- Closes the rod end of a knee damper and carries the rod's guide and seals.
- Datum: the barrel's top face, 28 mm outside; depths run down.
- Barrel: M24 x 1 thread to 7 mm depth, clearance to 8.5, then a 22 mm bore with a 0.5 mm lead-in.
- An oil port of 3.5 mm enters the bore at 14.3 mm depth and must stay open.
- The piston rises to 14.8 mm depth. The rod's eye comes down to 5.2 mm above the datum.
- Rod: 10 mm.
- To house: a bronze guide 16 mm across and 6 long, a rod seal 10 x 16 x 4, and a wiper 10 x 16 x 3.5 whose lip stands 1 mm proud.
- Pressure: up to 140 bar on the ring between rod and bore, 4.2 kN.
- Must unscrew for new seals; sweat and rain outside.
- Volume: 300 a year.

Between the piston and the rod's eye there are 20 mm, and the gland uses 17: 14 in the barrel and a 3 mm flange on top. It is turned from 7075 and anodised.

A backing ring, the seal and the guide go in from below, in this order, into one 16 mm bore, and the wiper from above. The guide is a press fit and shuts the rod seal in. Behind a web with a 10.2 mm hole, a drift would find no edge to push on, because the guide's own bore is 10.08 mm, and each new rod seal would cost a new guide. So the web's hole is 13 mm, and the loose ring backs the seal up to the rod. The ring is a new piece, asked of the damper's designer: hard phosphor bronze, 10.2 mm inside, 15.9 outside and 1 thick.

For a new seal the wiper is levered out and the gland rests on its flange. A 12.8 mm drift with a 10 mm pilot then presses ring, old seal and guide out together. The guide's 0.06 mm of interference gives about 50 MPa on its outside, so at a friction of 0.15 this takes 2.3 kN. The guide's bore sees about 170 MPa, which drawn phosphor bronze bears elastically, so the guide goes back in over the new seal.

The web is 2 mm thick and takes the seal's thrust, 140 bar on 123 mm² or 1.7 kN. Even if all of it lay on the hole's edge, 1.5 mm from the root, the web would bend at 77 MPa; 7075-T6 yields at about 500.

The outer O-ring has to lie between the bore's lead-in at 9 mm and the port's edge at 12.5. Its groove runs from 10.2 to 12.2 mm. The lower edge has a 1 mm chamfer, because the gland reaches partly across the port.

The M24 thread engages over 4.4 mm. At half the thread's cylinder, 4.2 kN / 159 mm² is 26 MPa of shear. A plain spigot with 0.06 mm of play centres the gland, and two 2.5 mm holes take a pin spanner.

The part in FreeCAD (millimetres):

```python
"""Gland. z runs up from its lower end, which lies 14 mm below the barrel's top face."""

import math
import FreeCAD as App
import Part
from FreeCAD import Vector

SIDES = (-1, 1)
LEAD_IN = 0.5
SMALL_LEAD = 0.3
UP = Vector(0, 0, 1)
DOWN = Vector(0, 0, -1)


def tan(angle):
    return math.tan(math.radians(angle))


BORE = 22
BARREL_D = 28
GLAND_THREAD = 24
GLAND_SPIGOT = 7
GLAND_NECK = 14
GLAND_FLANGE = 3
GLAND_RELIEF = (12.4, 1.6, 22.4)
GLAND_PLAY = 0.06
GLAND_GROOVE = (1.8, 2, 19.6)
GLAND_BORE = 13  # lets a drift reach the backing ring, and press it out with seal and guide
GLAND_PINS = 11
GLAND_PIN_D = 2.5
GLAND_CHAMFER = 1
SEAL_D = 16
SEAL_GROOVE = 4.5
SEAL_BACKING = 1  # a loose bronze ring between seal and web, 10.2 mm inside
GUIDE_LENGTH = 6
WIPER_D = 16
WIPER_HEIGHT = 3.5


def half_section(points):
    """The half section (r, z) of a turned piece."""
    return Part.Face(Part.makePolygon([Vector(r, 0, z) for r, z in points + points[:1]]))


def turned(points):
    return half_section(points).revolve(Vector(0, 0, 0), Vector(0, 0, 1), 360)


def hole(piece, at, way, d, depth, lead=0.0, flat=False):
    """Cuts a hole from the piece: drilled with its point, or flat-bottomed; lead is the chamfer at its mouth."""
    mouth = [(d / 2 + lead, 0), (d / 2, lead)] if lead else [(d / 2, 0)]
    tool = turned([(0, 0), *mouth, (d / 2, depth), (0, depth + (0 if flat else d / 2 / tan(59)))])
    tool.Placement = App.Placement(at, App.Rotation(Vector(0, 0, 1), way))
    return piece.cut(tool)


def grooved(radius, groove):
    start, width, root = groove
    return [(radius, start), (root / 2, start), (root / 2, start + width), (radius, start + width)]


GLAND_TOP = GLAND_NECK + GLAND_FLANGE
GLAND_RADIUS = (BORE - GLAND_PLAY) / 2
GLAND_OUTSIDE = [(GLAND_RADIUS - GLAND_CHAMFER, 0), (GLAND_RADIUS, GLAND_CHAMFER), *grooved(GLAND_RADIUS, GLAND_GROOVE), (GLAND_RADIUS, GLAND_SPIGOT),
                 (GLAND_THREAD / 2, GLAND_SPIGOT + 1),
                 *grooved(GLAND_THREAD / 2, GLAND_RELIEF)[:3], (BARREL_D / 2, GLAND_NECK), (BARREL_D / 2, GLAND_TOP - LEAD_IN), (BARREL_D / 2 - LEAD_IN, GLAND_TOP)]

gland = turned([(GLAND_BORE / 2, 0), *GLAND_OUTSIDE, (GLAND_BORE / 2, GLAND_TOP)])
gland = hole(gland, Vector(0, 0, 0), UP, SEAL_D, GUIDE_LENGTH + SEAL_GROOVE + SEAL_BACKING, LEAD_IN, flat=True)
gland = hole(gland, Vector(0, 0, GLAND_TOP), DOWN, WIPER_D, WIPER_HEIGHT, SMALL_LEAD, flat=True)
for side in SIDES:
    gland = hole(gland, Vector(0, side * GLAND_PINS, GLAND_TOP), DOWN, GLAND_PIN_D, GLAND_FLANGE / 2)  # for a pin spanner

result = gland
Part.show(result)
```
